A manipulator's wrist needs a shell in two halves that meet in its middle plane; this is the left one. From the centre of the forearm tube's end, the tilt axis lies 22 mm forward and 50 down. The tube is 41.25 inside, with an M3 screw 8 mm above its end, at 45° front left. On the tilt axis sit a 10 × 19 × 5 bearing, 16.3 to 21.3 from the middle plane, and a rope drum 42.6 across that ends at 18.1. A felt, 22.6 × 29 × 3, is squeezed by 0.45 against the drum.

An 8 mm pin, 6 forward and 18 down, carries pulleys 26.4 across and ends at 20.8. The ropes are 1.2 mm and must not jump off. The tong's yoke, 26 thick and up to 32 wide, must stop 57° back and 150° up from hanging. Two M3 screws go into the right half, at (−14.5, −10) and (13, 15). The 3 kg load acts 220 mm from the tilt axis. We need 120 a year.

The shell is bearing housing, rope guard and tilt stop at once, so I mill it from a 6061 block, inside first. A half spigot, 41.0 across and 20 long, goes into the tube and has the M3 thread. With the other half's, it takes about 29.4 × 0.27 = 8 N m from the load.

The inside follows the moving parts closely: 22 mm radius round the drum and 14 round the pulleys. That leaves 0.7 and 0.8 mm, less than a rope's thickness. The side wall is 4 mm, but only 1.85 behind the felt and 0.9 at its thinnest, behind the bearing; the rim round the drum is 3.

A boss holds the tilt bearing, and the groove round it takes the felt, with its floor 20.65 from the middle plane. The slot for the yoke is 13.4 deep in this half, and its two end faces are cut at the stop angles, so no separate stops are needed.

The M3 heads sink into deep counterbores. The pulley pin, in a blind hole, and the yoke's shaft, in the tilt bearings, line up the two halves; the pin alone would let them turn.

The part in build123d (millimetres):

```python
"""Left wrist half."""

import math
from build123d import *

def sin(angle):
    return math.sin(math.radians(angle))


def cos(angle):
    return math.cos(math.radians(angle))


def polar(radius, angle, about=(0, 0)):
    return about[0] + radius * cos(angle), about[1] + radius * sin(angle)


WRIST_CRANK = (22, -50)  # tilt axis from the end of the tube
TILT_BACK, TILT_UP = -57, 150  # ends of a wrist's slot, from hanging
PITCH = {3: 0.5, 4: 0.7, 5: 0.8, 6: 1, 8: 1.25}
TAP_DRILL = {3: 2.5, 4: 3.3, 5: 4.2, 6: 5, 8: 6.8}
CLEARANCE = {3: 3.4, 4: 4.5, 5: 5.5, 6: 6.6, 8: 9}
LEAD = 0.3  # lead-in chamfer
SEAT_GRIP = 0.012  # of a bearing in the middle of its N7 seat
DRILL_POINT = 0.3  # height of a 118 degree point, times the diameter
WRIST_BEARING = (10, 19, 5)
GUIDE_R = 12
GUIDE_PIN_D = 8
FOREARM_D, FOREARM_WALL = 44.45, 1.6
WRIST_SCREW_Y, WRIST_SCREW_ANGLE = 8, 45
WRIST_W, WRIST_NECK, WRIST_R, WRIST_EDGE, WRIST_TOP_R, SPIGOT_L = 45, 44, 25, 6, 24, 20
WRIST_INSIDE, WRIST_ROOM_R, WRIST_SLOT, WRIST_GUIDE = 18.5, 22, 13.4, (6, -18)
WRIST_BOSS_D, WRIST_BOSS_Z = 22.4, 16.3
WRIST_SCREWS, ROPE_WAY, ROPE_WAY_Z = ((-14.5, -10), (13, 15)), (-8.5, 4), 17.4
GEAR_BACK = 11.8
WRIST_DRUM_L = 6.3
DRAG_T = 3
DRAG_SQUEEZE = 0.45
DRAG_GROOVE_W = 5.2
DRAG_FLOOR = GEAR_BACK + WRIST_DRUM_L + DRAG_T - DRAG_SQUEEZE
YOKE_W = 32
YOKE_KNEE = 23.5
YOKE_WAIST = 30
NOSE_W = 26


def tangent(a, b):
    """The straight run from one circle (x, y, r) to the next, and its heading. r > 0 is passed anticlockwise, r < 0 clockwise."""
    dx, dy = b[0] - a[0], b[1] - a[1]
    heading = math.degrees(math.atan2(dy, dx) - math.asin((b[2] - a[2]) / math.hypot(dx, dy)))
    return polar(a[2], heading - 90, a), polar(b[2], heading - 90, b), heading


def turn_between(circle, before, after):
    return (after - before) % 360 if circle[2] > 0 else -((before - after) % 360)


def outline(*corners):
    """A face whose rim runs anticlockwise round corners (x, y) and arcs (x, y, r); r < 0 is a hollow arc."""
    circles = [(*c, 0)[:3] for c in corners]
    runs = [tangent(a, b) for a, b in zip(circles, circles[1:] + circles[:1])]
    edges = []
    for circle, before, after in zip(circles, runs[-1:] + runs, runs):
        if circle[2]:
            middle = polar(circle[2], before[2] + turn_between(circle, before[2], after[2]) / 2 - 90, circle)
            edges.append(Edge.make_three_point_arc(before[1], middle, after[0]))
        edges.append(Edge.make_line(after[0], after[1]))
    return Face(Wire(edges))


def section(*corners):
    """Half section of a turned piece through corners (radius, z), or (radius, z, chamfer)."""
    points = []
    for before, corner, after in zip(corners[-1:] + corners, corners, corners[1:] + corners[:1]):
        here = Vector(*corner[:2])
        points += [here + (Vector(*p[:2]) - here).normalized() * corner[2] for p in (before, after)] if len(corner) > 2 else [here]
    return Plane.XZ * Face(Wire.make_polygon(points))


def rounded_box(x0, x1, y0, y1, r):
    return outline((x1 - r, y1 - r, r), (x0 + r, y1 - r, r), (x0 + r, y0 + r, r), (x1 - r, y0 + r, r))


def bore_shape(*steps):
    """What a hole takes away: (diameter, depth) from its mouth at z = 0 downward."""
    return Solid.revolve(section((0, 0), *[(d / 2, -depth) for d, depth in steps], *([(0, -steps[-1][1])] if steps[-1][0] else [])), 360, Axis.Z)


def mouth(d, lead):
    return [(d + 2 * lead, 0), (d, lead)] if lead else [(d, 0)]


def plain_hole(d, depth, lead=0):
    return bore_shape(*mouth(d, lead), (d, depth))


def thread_steps(d, depth):
    """A blind thread, with three pitches of tap drill under it."""
    pilot = depth + 3 * PITCH[d]
    return [(d, depth), (TAP_DRILL[d], depth), (TAP_DRILL[d], pilot), (0, pilot + DRILL_POINT * TAP_DRILL[d])]


def tapped_hole(d, depth, lead=LEAD):
    return bore_shape(*mouth(d, lead), *thread_steps(d, depth))


def stepped_hole(wide, wide_depth, narrow, depth, lead=0):
    return bore_shape(*mouth(wide, lead), (wide, wide_depth), (narrow, wide_depth), (narrow, depth))


def radial(radius, angle, z):
    """On a round piece, looking outward."""
    return Rot(0, 0, angle) * Pos(radius, 0, z) * Rot(0, 90, 0)


def flank(side, z, x=0, y=0):
    """On the right (1) or left (-1) of the middle plane, looking outward."""
    return Pos(x, y, side * z) * Rot(0 if side > 0 else 180, 0, 0)


Z = Vector(0, 0, 1)
ALONG_Y = Rot(-90, 0, 0)


def seat_d(bearing):
    return bearing[1] - SEAT_GRIP


def outer_ring_d(bearing):
    return bearing[1] - 0.25 * (bearing[1] - bearing[0])


WRIST_SCREW_ANGLES = (180 + WRIST_SCREW_ANGLE, WRIST_SCREW_ANGLE)
SPIGOT_D = FOREARM_D - 2 * FOREARM_WALL - 0.25


def on_yoke(tilt, along, across):
    """A point of the yoke in the wrist's coordinates."""
    return polar(across, tilt, polar(along, tilt - 90, WRIST_CRANK))


side = -1

neck, way = WRIST_NECK / 2, Z * side
taper = (NOSE_W - YOKE_W) / 2 / (YOKE_WAIST - YOKE_KNEE)
front_stop = [on_yoke(TILT_UP, s, YOKE_W / 2 + (s - YOKE_KNEE) * taper) for s in (45, 17)]
back_stop = [on_yoke(TILT_BACK, s, -YOKE_W / 2) for s in (8, 45)]
with BuildPart() as part:
    extrude(outline((neck, 0), (-neck, 0), (12 - neck, -8, 12), (*WRIST_CRANK, WRIST_R), (neck + 14, -12, -14)), amount=WRIST_W / 2, dir=way)
    fillet([e for e in part.edges() if abs(e.center().Z) > WRIST_W / 2 - 0.01 and e.center().Y < -0.01], WRIST_EDGE)
    revolve(ALONG_Y * section((WRIST_TOP_R, 0), (WRIST_TOP_R + 8, -8), (WRIST_TOP_R + 8, 0)), Axis.Y, mode=Mode.SUBTRACT)
    revolve(Rot(0, -90 + 90 * side, 0) * Rot(-90, 0, 0) * section((0, 0), (SPIGOT_D / 2, 0), (SPIGOT_D / 2, SPIGOT_L, 0.8), (0, SPIGOT_L)), Axis.Y, -180)
    extrude(outline((*WRIST_GUIDE, GUIDE_R + 2), (*WRIST_CRANK, WRIST_ROOM_R), (27, -23.5, -4.9)), amount=WRIST_INSIDE, dir=way, mode=Mode.SUBTRACT)
    extrude(rounded_box(*ROPE_WAY, WRIST_GUIDE[1] - 4, SPIGOT_L + 10, 4), amount=ROPE_WAY_Z, dir=way, mode=Mode.SUBTRACT)
    extrude(outline(*front_stop, *back_stop, (0, -110), (90, -90)), amount=WRIST_SLOT, dir=way, mode=Mode.SUBTRACT)
    with Locations(flank(side, DRAG_FLOOR, *WRIST_CRANK)):  # the groove for a felt, and in it the boss of the tilt bearing
        add(plain_hole(WRIST_BOSS_D + 2 * DRAG_GROOVE_W, DRAG_FLOOR - WRIST_INSIDE), mode=Mode.SUBTRACT)
        Cylinder(WRIST_BOSS_D / 2, DRAG_FLOOR - WRIST_BOSS_Z, align=(Align.CENTER, Align.CENTER, Align.MAX))
    with Locations(flank(-side, -WRIST_BOSS_Z, *WRIST_CRANK)):
        add(stepped_hole(seat_d(WRIST_BEARING), WRIST_BEARING[2], outer_ring_d(WRIST_BEARING), WRIST_BEARING[2] + 0.3, 0.2), mode=Mode.SUBTRACT)
    with Locations(flank(-side, -WRIST_INSIDE, *WRIST_GUIDE)):
        add(plain_hole(GUIDE_PIN_D + 0.02, 2.5, 0.2), mode=Mode.SUBTRACT)
    with Locations(ALONG_Y * radial(SPIGOT_D / 2, WRIST_SCREW_ANGLES[side < 0], WRIST_SCREW_Y)):
        add(plain_hole(3, 11) if side > 0 else tapped_hole(3, 6, 0), mode=Mode.SUBTRACT)
    for spot in WRIST_SCREWS:
        if side > 0:
            with Locations(flank(-1, 0, *spot)):
                add(tapped_hole(3, 7.5), mode=Mode.SUBTRACT)
        else:
            with Locations(flank(-1, WRIST_W / 2, *spot)):
                add(stepped_hole(6.2, WRIST_W / 2 - 10, CLEARANCE[3], WRIST_W / 2), mode=Mode.SUBTRACT)

result = part.part
```
